Inside a telescoping table leg, this piece turns a twist into grip. It sits in a plug's groove, 22.3 mm high, around a core with two opposed spiral lobes; each grows from 4 to 5 mm radius over half a turn. Outside it is the leg's bore, 23.4 mm in diameter. From the groove's top, a tab 45° wide hangs 2 mm down to limit the turn.

The piece must stay still in the bore while the plug turns inside it, then lock after about a quarter turn, and slide freely when released. Locked with 2 N·m, it has to hold 250 N along the leg. It goes onto the core from the side. Some dust and damp get in. We need 80,000 a year.

The ring must drag slightly before it can wedge, so it is moulded 23.8 mm across at its lower end, for the 23.4 mm bore. PA6 gives the spring. A 7 mm split lets it snap over the core, and a thin 1.4 mm bow joins its two shoes.

Each shoe has a 3.2 mm wide pad, curved like its lobe. The lobes form a 4° wedge at about 4.5 mm radius. With friction of 0.2, 2 N·m presses each shoe with 820 N, and the pair holds about 330 N. Struts inside the shoes spread that force, and coring between them from both ends keeps the walls even.

A notch 180° wide in the top gives the tab 135° of travel: 75° to tighten, and the rest for scatter and wear. The ring is 22 mm high, so it turns freely in the groove. Inside and outside are drafted alike, so the shoes grip evenly.

The model, in FreeCAD:

```python
"""Cam ring."""

import FreeCAD as App
import Part
from FreeCAD import Vector
from math import pi, radians, tan

DRAFT = 0.5
UPPER_D = 25
UPPER_WALL = 0.8
LEAD_IN = 0.8
UPPER_BORE = UPPER_D - 2 * UPPER_WALL
CAM_D = 8
CAM_RISE = 1
TWIST = 75
FULL_TWIST = 135
TAB_ANGLE = 45
TAB_H = 2
RING_H = 22
RING_WALL = 1.4
RING_SPLIT = 7
RING_SQUEEZE = 0.4
SHOE_GAP, PAD_W, STRUT_LEAN = 10.6, 3.2, 30

ORIGIN = Vector(0, 0, 0)
Z = Vector(0, 0, 1)


def drafted(height):
    """What the mould's draft takes off a radius over this height."""
    return height * tan(radians(DRAFT))


def bar(length, width, height, growth):
    """A bar along X, centred on the origin, whose sides each lean out by growth at the top."""
    x, y = -length / 2, width / 2
    profile = Part.makePolygon([
        Vector(x, -y, 0),
        Vector(x, y, 0),
        Vector(x, y + growth, height),
        Vector(x, -y - growth, height),
        Vector(x, -y, 0),
    ])
    return Part.Face(profile).extrude(Vector(length, 0, 0))


def tab_sector(radius, angle):
    """The plug's tab, or the notch that it runs in, about the level of the ring's top."""
    sector = Part.makeCylinder(radius, 2 * TAB_H, Vector(0, 0, -TAB_H), Z, angle)
    return sector.rotated(ORIGIN, Z, 180 - angle / 2)


free_d = UPPER_BORE + RING_SQUEEZE  # drawn free, on the tightened cam; inside and outside are drafted alike, so the shoes grip evenly
pad_r = CAM_D / 2 + CAM_RISE * (90 + TWIST - FULL_TWIST / 2) / 180
bore_r = free_d / 2 - RING_WALL

ring = Part.makeCone(free_d / 2, free_d / 2 + drafted(RING_H), RING_H)
ring = ring.makeChamfer(LEAD_IN / 2, [e for e in ring.Edges if e.BoundBox.ZMax < 0.01])

# the room between the shoes, less the pads that ride on the lobes; a thin bow joins the shoes
gap = bar(free_d, SHOE_GAP, RING_H, drafted(RING_H))
split = bar(free_d, RING_SPLIT, RING_H, drafted(RING_H)).translated(Vector(free_d / 2, 0, 0))
pads = bar(free_d, PAD_W, RING_H, -drafted(RING_H)).rotated(ORIGIN, Z, 90)
room = Part.makeCone(bore_r, bore_r + drafted(RING_H), RING_H).common(gap).fuse(split).cut(pads)
ring = ring.cut(room)

# each pad has the curve of its lobe
lobe = Part.makeCone(pad_r, pad_r + drafted(RING_H), RING_H, Vector(CAM_RISE / pi, 0, 0), Z, 180)
ring = ring.cut(lobe).cut(lobe.rotated(ORIGIN, Z, 180))

# the shoes are cored from both ends, between struts that spread the pads' force
core_h = RING_H / 2
struts = [
    bar(free_d, RING_WALL, core_h, drafted(core_h))
    .translated(Vector(free_d / 2, 0, 0))
    .rotated(ORIGIN, Z, lean)
    .translated(Vector((CAM_D + CAM_RISE) / 2, 0, 0))
    .rotated(ORIGIN, Z, side)
    for side in (90, 270)
    for lean in (-STRUT_LEAN, STRUT_LEAN)
]
cores = Part.makeCone(bore_r, bore_r - drafted(core_h), core_h)
cores = cores.cut(bar(free_d, SHOE_GAP + 2 * RING_WALL, core_h, drafted(core_h)))
for strut in struts:
    cores = cores.cut(strut)
ring = ring.cut(cores).cut(cores.mirror(Vector(0, 0, RING_H / 2), Z))

notch = tab_sector(free_d, FULL_TWIST + TAB_ANGLE).translated(Vector(0, 0, RING_H))
result = ring.cut(notch).removeSplitter()
Part.show(result)
```
